Two vertical bolts per machine guide the sheet clamp of a shear and pass the pull of its springs to it; 120 a year. Measured down from the underside of the clamp's block, with the clamp raised, each bolt runs in an oiled bronze bush of 25 mm bore from 48 to 108, and a spring seat hangs on it at 241, pulled down with 2.5 kN and held by a self-locking M20 nut 24 high. Above, the block is 50 high with a 20.5 mm hole and takes a 1.5 mm washer and a thin M20 nut of 10. The bolt moves about 5 mm at each of 34 strokes a minute, and when the clamp is taken off, something must keep the spring from pulling the bolt down through the frame, whose top is 38 below the block and has a 34 mm opening round the bolt, the bush's oil cup.

The bolt is a sliding guide and a tie rod in one. A C45 bar of 28 is turned to 25.3 along the shank, which leaves 0.4 to grind after hardening, and down to M20 at both ends. The shoulders this leaves locate the block above and the spring seat's nut below, 241 apart, so the spring's length needs no setting: the nuts are simply run tight.

The shank is hardened and ground to 24.9, which gives 0.1 play in the bush and a surface that lasts. The weakest section is the 16.4 mm thread relief at the lower shoulder, and 2.5 kN stresses it to only 12 N/mm2. The size comes from guiding, not from strength.

An 8 mm cross hole lies 33 below the upper shoulder, just above the frame's top. A pin pushed through it, at least 50 long to span the oil cup, rests on the frame and holds the spring while the clamp is off. The upper thread is 65 long, for block, washer and nut.

The part in OpenSCAD (millimetres):

```openscad
// Guide bolt. From the shoulder under the hold-down block; M20 at both ends. A pin through its cross hole holds the spring while the hold-down is off.

$fn = 96;

eps = 0.01;
RUN_FIT = 0.1;
WALL = 10;
HOLD_BLOCK_W = 50;
HOLD_BLOCK_Z = 48;
BOLT_D = 25;
BOLT_THREAD = 20;
BOSS_L = 60;
BOLT_TIP = 15;
BOLT_TAIL = 45;
BOLT_RELIEF = [16.4, 6];  // diameter, length
PARK_HOLE_D = 8;
PARK_HOLE_Z = WALL + 5;
SPRING_L = 125;
SPRING_SEAT_T = 8;
SPRING_Z = -BOSS_L - SPRING_L;

low = SPRING_Z - SPRING_SEAT_T - HOLD_BLOCK_Z;
neck = BOLT_RELIEF[0];
relief = BOLT_RELIEF[1];

// Half section of a bar with chamfered ends, drawn in (r, z).
module bar_section(d, z0, z1, edge = 0.5) {
    r = d / 2;
    polygon([
        [0, z0], [r - edge, z0], [r, z0 + edge],
        [r, z1 - edge], [r - edge, z1], [0, z1]
    ]);
}

module bolt() {
    difference() {
        rotate_extrude() {
            bar_section(BOLT_D - RUN_FIT, low, 0);
            difference() {
                bar_section(BOLT_THREAD, low - BOLT_TAIL, HOLD_BLOCK_W + BOLT_TIP, 2);
                // DIN 76 thread relief
                translate([neck / 2, low - relief])
                    square([(BOLT_D - neck) / 2, relief + eps]);
            }
        }
        // Cross hole for the parking pin
        translate([0, 0, PARK_HOLE_Z - HOLD_BLOCK_Z])
            rotate([0, 90, 0])
                cylinder(d = PARK_HOLE_D, h = BOLT_D + 2 * eps, center = true);
    }
}

bolt();
```
